This piece carries a closed servo motor on its machine and holds the stator and front bearing in line. Measure from the mounting face, rearward.

- Machine: flange 82 mm square, pilot 50 mm x 2.5, four M6 cap screws on a 95 mm circle at 45°, put in from behind.
- Shaft seal 30 x 7: from 1.5 to 8.5.
- Bearing 40 x 12: from 13 to 25, with a 2 mm wave washer before it.
- Stator: 72 mm (+0.07/-0.02), from 45 to 125, with a 4.1 mm notch at the bottom of its rim. The winding needs the bore's room from 28 to 147.
- Rear housing: joint at 149, spigot 77 x 5.5, four M4 at ±36 across, ±22.5 up.

Loads: 11 N m on the stator, 541 N on the bearing, 100 W of heat. Coolant spray must stay out. Keep within the flange's square. We need 12,000 a year.

The stator and the bearing must stay in line, so I keep flange and body in one piece. A380 die casting suits 12,000 a year, carries the heat well and leaves only fits, faces and holes to machine.

The body is 81 mm square, with 4.5 mm of wall between the stator and the middle of each flat. Its corners are cut back to 27.5 mm from the axis, where an M6 head of 5 mm radius, centred at 33.6, has room. That leaves eight heavy lobes. Flutes along the bore thin them, and eight cored holes, 17.5 mm deep, do so behind the flange face.

The stator's bore is 71.91 mm, at least 0.06 tight, so heat crosses metal to metal. Warmed to 160 °C, the bore opens by 0.22 and drops over the stator, which stops on a shoulder at 45. An M4 set screw from below enters the notch, in case the fit slackens when hot. Its hole goes right through the wall, so the screw is put in with threadlocker, which seals the thread against coolant.

The long core has 0.55° of draft, and the flange's back slopes slightly to release the side slides.

The model, in FreeCAD:

```python
"""Stator housing."""

import math

import FreeCAD as App
import Part
from FreeCAD import Vector

FLANGE, FLANGE_T, FLANGE_R = 82, 8, 7
MOUNT_CIRCLE, MOUNT_HOLE, MOUNT_CHAMFER = 95, 6.6, 0.5  # four M6 screws, ISO 273 medium
PILOT_D, PILOT_H = 50, 2.5  # centring pilot 50 j6
PILOT_GROOVE_R, PILOT_GROOVE_W = 20, 4.4  # cores out the hub behind the pilot
EDGE_BREAK = 0.4  # on the stator housing's cut edges that a hand meets
FLANGE_PARTING, FLANGE_DRAFT = FLANGE_T - 0.5, 1
BODY = 81
RELIEF_EDGE, RELIEF_ROOT = 27, 27.5  # from the axis to a corner relief's wall
RELIEF_R, EDGE_R, FLANGE_BLEND = 4, 2.5, 0.8
SEAM_Z = 149
TIE_X, TIE_Y = 36, 22.5  # housing screws
CORE_DRAFT, CORE_FLOOR, BORE_STOCK = 0.55, 5, 0.25  # the long core; its stock at the seam
LOBE_ANGLE, FLUTE_W = 31, 9  # the body's eight heavy lobes are thinned by flutes in the bore
LOBE_PIN = (35.6, 22.3, 5.5, 18)  # X, Y, diameter and depth of the holes that core them out behind the flange
STOCK = 0.5  # on the machined faces of the castings
SHEET, SHEETS, STACK_Z = 0.5, 160, 45
STACK_L = SHEET * SHEETS
STACK_END = STACK_Z + STACK_L
STATOR_D = 72
STATOR_SHRINK = 0.09
STATOR_NOTCH, STATOR_SCREW_Z = (4.1, 35), STACK_Z + STACK_L / 2  # width and floor; a set screw from below enters it and clocks the stator
FRONT_BEARING, FRONT_BEARING_Z = (17, 40, 12), 13  # 6203, takes the belt's pull and floats against the wave washer
COLLAR_Z = FRONT_BEARING_Z + FRONT_BEARING[2]
SEAT_FIT = 0.01
SEAL, SEAL_Z, SEAL_SHOULDER_D = (17, 30, 7), 1.5, 27  # DIN 3760 A; its back is pressed to the bore's floor, so that the greased lip faces the water or gear oil outside
WAVE_WASHER = (39.1, 33, 0.5, 2)
WAVE_Z, FRONT_HUB_Z = FRONT_BEARING_Z - WAVE_WASHER[3], COLLAR_Z + 0.8
SPIGOT_D = 77
SPIGOT_L = 5.5
PITCH = {3: 0.5, 4: 0.7, 5: 0.8}
TIE_TAP = (4, 12, 14.5)

ORIGIN, X_AXIS, Z_AXIS = Vector(0, 0, 0), Vector(1, 0, 0), Vector(0, 0, 1)


def polar(radius, angle):
    return radius * math.cos(math.radians(angle)), radius * math.sin(math.radians(angle))


def slope(degrees):
    return math.tan(math.radians(degrees))


def both_sides(half):
    """An outline that is symmetric about X = 0, from its right half."""
    return [*half, *[(-x, *rest) for x, *rest in reversed(half)]]


def about_x(half):
    return [*half, *[(x, -y, *rest) for x, y, *rest in reversed(half)]]


def corner_at(corners, k):
    """A corner's point and the directions to the corners before and after it."""
    before, point, after = [Vector(c[0], c[1], 0) for c in (corners[k - 1], corners[k], corners[(k + 1) % len(corners)])]
    return point, (before - point).normalize(), (after - point).normalize()


def outline(corners):
    """A wire through corners (x, y) or (x, y, radius)."""
    stops = []
    for k, corner in enumerate(corners):
        point, u, v = corner_at(corners, k)
        if len(corner) == 3:
            radius = corner[2]
            centre = point + (u + v) * (radius / u.cross(v).Length)
            reach = (centre - point).dot(u)
            stops.append((point + u * reach, centre + (point - centre).normalize() * radius, point + v * reach))
        else:
            stops.append((point,))
    edges = []
    for k, stop in enumerate(stops):
        edges.append(Part.LineSegment(stops[k - 1][-1], stop[0]).toShape())
        if len(stop) == 3:
            edges.append(Part.Arc(*stop).toShape())
    return Part.Wire(edges)


def inset(corners, distance):
    """The corners of a convex outline, moved inward."""
    moved = []
    for k, corner in enumerate(corners):
        point, u, v = corner_at(corners, k)
        point = point + (u + v) * (distance / u.cross(v).Length)
        moved.append((point.x, point.y, *[radius - distance for radius in corner[2:]]))
    return moved


def tapered(corners, z, depth, taper):
    """A drafted body from a convex outline at height z down."""
    top = outline(corners).translated(Vector(0, 0, z))
    bottom = outline(inset(corners, depth * slope(taper))).translated(Vector(0, 0, z - depth))
    return Part.makeLoft([top, bottom], True, True)


def turned(profile):
    """A body of revolution about Z through corners (radius, z) or (radius, z, fillet)."""
    face = Part.Face(outline(profile)).rotated(ORIGIN, X_AXIS, 90)
    return face.revolve(ORIGIN, Z_AXIS, 360)


def circle_of(diameter, count, start):
    return [polar(diameter / 2, start + 360 * k / count) for k in range(count)]


MOUNT_HOLES = circle_of(MOUNT_CIRCLE, 4, 45)
LOBE_HOLES = both_sides([(x, side * y) for x, y in (LOBE_PIN[:2], LOBE_PIN[1::-1]) for side in (-1, 1)])
TIE_SCREWS = both_sides([(TIE_X, -TIE_Y), (TIE_X, TIE_Y)])


def tapped(thread, depth, drilled):
    """A blind tapped hole from z = 0 down, ending in the drill's point."""
    core = (thread - PITCH[thread]) / 2
    return turned([(0, 0), (thread / 2, 0), (thread / 2, -depth), (core, -depth), (core, -drilled), (0, -drilled - core * slope(31))])


def countersink(diameter, point, outward):
    """A 90 degree cone that breaks the edge of a hole at a point."""
    mouth = diameter / 2 + EDGE_BREAK
    return Part.makeCone(0, mouth + EDGE_BREAK, mouth + EDGE_BREAK, point - outward * mouth, outward)


def body_section():
    """The square with four corner reliefs that let a key reach the mounting screws."""
    half = BODY / 2
    corner = [(half, RELIEF_EDGE, EDGE_R), (RELIEF_ROOT, RELIEF_ROOT, RELIEF_R), (RELIEF_EDGE, half, EDGE_R)]
    return outline(both_sides([(x, -y, r) for x, y, r in reversed(corner)] + corner))


def stator_skin():
    """Flange, pilot and body in one; the flange's back is a shallow cone, which gives the four side slides their draft."""
    face, pilot, lean = -PILOT_H - STOCK, PILOT_D / 2 + STOCK, slope(0.8)
    back = [(r, FLANGE_T + (MOUNT_CIRCLE / 2 - r) * lean) for r in (FLANGE, pilot)]
    skin = turned([(0, face), (pilot - 0.1, face), (pilot + 0.1, -STOCK), (FLANGE, -STOCK), *back, (0, FLANGE_T)])
    body = Part.Face(body_section()).translated(Vector(0, 0, FLANGE_T / 2))
    skin = skin.fuse(body.extrude(Vector(0, 0, SEAM_Z + STOCK - FLANGE_T / 2))).removeSplitter()
    # the body's foot on the flange's back
    foot = [e for e in skin.Edges if all(FLANGE_T - 0.1 < v.Z < FLANGE_T + 0.2 for v in e.Vertexes)]
    skin = skin.makeFillet(FLANGE_BLEND, foot)
    half = FLANGE / 2
    rim = both_sides([(half, -half, FLANGE_R), (half, half, FLANGE_R)])
    upper = Part.Face(outline(rim)).translated(Vector(0, 0, FLANGE_PARTING)).extrude(Vector(0, 0, SEAM_Z))
    envelope = tapered(rim, FLANGE_PARTING, 2 * FLANGE_T, FLANGE_DRAFT).fuse(upper).removeSplitter()
    return skin.common(envelope).removeSplitter()


def flute():
    """A shallow groove along the bore, from the floor to the seam, that stays inside the spigot's seat."""
    length = SEAM_Z + STOCK - CORE_FLOOR
    crest, taper = SPIGOT_D / 2 - BORE_STOCK, length * slope(CORE_DRAFT)
    section = about_x([(STATOR_D / 2 - 6, FLUTE_W / 2 + 3), (BODY / 2 + 2, FLUTE_W / 2 - 2)])
    limit = turned([(0, CORE_FLOOR), (crest - taper, CORE_FLOOR, 1.5), (crest, SEAM_Z + STOCK), (0, SEAM_Z + STOCK)])
    groove = tapered(section, SEAM_Z + STOCK, length, CORE_DRAFT).common(limit.rotated(ORIGIN, Z_AXIS, 180)).removeSplitter()
    edges = sorted([e for e in groove.Edges if e.Length > length / 2], key=lambda e: e.CenterOfMass.x)
    return groove.makeFillet(1.2, edges[-2:])


def stator_room():
    """What the long core leaves open: the fluted bore, the bearing seat and the room round its ribbed hub."""
    seat, shoulder, hub = FRONT_BEARING[1] / 2 - STOCK, WAVE_Z + STOCK, FRONT_HUB_Z
    mouth, end, groove = STATOR_D / 2 - BORE_STOCK, SEAM_Z + STOCK, flute()
    room = turned([(0, shoulder), (seat - 0.4, shoulder, 0.5), (seat + 0.2, hub), (23.6, hub), (24.4, CORE_FLOOR, 1.5),
                   (mouth - (end - CORE_FLOOR) * slope(CORE_DRAFT), CORE_FLOOR, 1.5), (mouth, end), (0, end)])
    for side in (-1, 1):
        room = room.fuse([groove.rotated(ORIGIN, Z_AXIS, side * LOBE_ANGLE + 90 * k) for k in range(4)]).removeSplitter()
    rib = tapered(about_x([(29.5 - 7, 1.3), (29.5 + 7, 1.3)]), COLLAR_Z - 7, COLLAR_Z, -3)
    return room.cut([rib.rotated(ORIGIN, Z_AXIS, 45 * k) for k in range(8)]).removeSplitter()


def flange_cores():
    """What the fixed half leaves open: the seal's bore, a groove that cores out the hub, and a hole in each lobe."""
    face, seal, neck, floor = -PILOT_H - STOCK, SEAL[1] / 2 - STOCK, SEAL_SHOULDER_D / 2 - STOCK, SEAL_Z + SEAL[2] - STOCK
    diameter, depth = LOBE_PIN[2:]
    rims = [(PILOT_GROOVE_R + side * PILOT_GROOVE_W / 2, face) for side in (-1, 1)]
    pin = turned([(0, 0), (diameter / 2, 0), (diameter / 2 - depth * slope(3), depth, 0.8), (0, depth)])
    return [turned([(0, face), (seal + 0.2, face), (seal - 0.3, floor), (neck, floor), (neck - 0.3, WAVE_Z + STOCK), (0, WAVE_Z + STOCK)]),
            turned([*rims, (21.4, 7, 1), (18.4, 7, 1)]), *[pin.translated(Vector(x, y, -STOCK)) for x, y in LOBE_HOLES]]


def stator_casting():
    return stator_skin().cut([stator_room(), *flange_cores()]).removeSplitter()


def bearing_bore():
    seat, neck = (FRONT_BEARING[1] + SEAT_FIT) / 2, SEAL_SHOULDER_D / 2
    return [(seat + 0.5, FRONT_HUB_Z), (seat, COLLAR_Z), (seat, WAVE_Z), (neck - 0.5, WAVE_Z)]


def seal_bore():
    seat, neck, floor = SEAL[1] / 2, SEAL_SHOULDER_D / 2, SEAL_Z + SEAL[2]
    return [(seat + 0.4, -PILOT_H), (seat, 1.2 - PILOT_H), (seat, floor), (neck, floor), (neck, WAVE_Z + 1.5)]


def flange_face():
    return [(PILOT_D / 2 - 0.5, -PILOT_H), (PILOT_D / 2, 0.5 - PILOT_H), (PILOT_D / 2, 0), (FLANGE * 0.7, 0)]


def stator_bore():
    """The bores for the spigot and the stator, from the seam inward."""
    mouth, lead, bore, tip = SPIGOT_D / 2, STATOR_D / 2 + 0.3, (STATOR_D - STATOR_SHRINK) / 2, SEAM_Z - SPIGOT_L
    return [(mouth + 0.4, SEAM_Z), (mouth, SEAM_Z - 1), (mouth, tip - 0.5), (lead, tip - 1.5), (lead, STACK_END + 2), (bore, STACK_END + 1), (bore, STACK_Z), (bore - 2, STACK_Z)]


hole, mouth = tapped(*TIE_TAP), MOUNT_HOLE / 2 + MOUNT_CHAMFER
mount = turned([(0, 0), (mouth, 0), (MOUNT_HOLE / 2, MOUNT_CHAMFER), (MOUNT_HOLE / 2, FLANGE_T + 1), (0, FLANGE_T + 1)])
vee = PILOT_GROOVE_W / 2 + EDGE_BREAK
breaks = [turned([(PILOT_GROOVE_R - vee, -PILOT_H), (PILOT_GROOVE_R + vee, -PILOT_H), (PILOT_GROOVE_R, vee - PILOT_H)]),
          *[countersink(LOBE_PIN[2], Vector(x, y, 0), Vector(0, 0, -1)) for x, y in LOBE_HOLES],
          *[countersink(MOUNT_HOLE, Vector(x, y, FLANGE_T), Z_AXIS) for x, y in MOUNT_HOLES],
          countersink(4, Vector(0, -BODY / 2, STATOR_SCREW_Z), Vector(0, -1, 0))]

housing = stator_casting()
housing = housing.cut(turned([(0, -5), (0, WAVE_Z + 1.5), *reversed(seal_bore()), *flange_face(), (FLANGE, -5)])).removeSplitter()
housing = housing.cut(turned([(0, SEAM_Z + 1), (FLANGE, SEAM_Z + 1), (FLANGE, SEAM_Z), *stator_bore(), *bearing_bore(), (0, WAVE_Z)])).removeSplitter()
housing = housing.cut([mount.translated(Vector(x, y, 0)) for x, y in MOUNT_HOLES])
housing = housing.cut([hole.translated(Vector(x, y, SEAM_Z)) for x, y in TIE_SCREWS])
# M4 for the stator's set screw
housing = housing.cut(Part.makeCylinder(2, BODY / 2, Vector(0, -STATOR_NOTCH[1], STATOR_SCREW_Z), Vector(0, -1, 0))).removeSplitter()
flange = [f for f in housing.Faces if f.BoundBox.ZMin > -0.1 and f.BoundBox.ZMax < 0.1][0]
housing = housing.makeChamfer(EDGE_BREAK, flange.OuterWire.Edges)
housing = housing.cut(breaks).removeSplitter()

result = housing
Part.show(result)
```
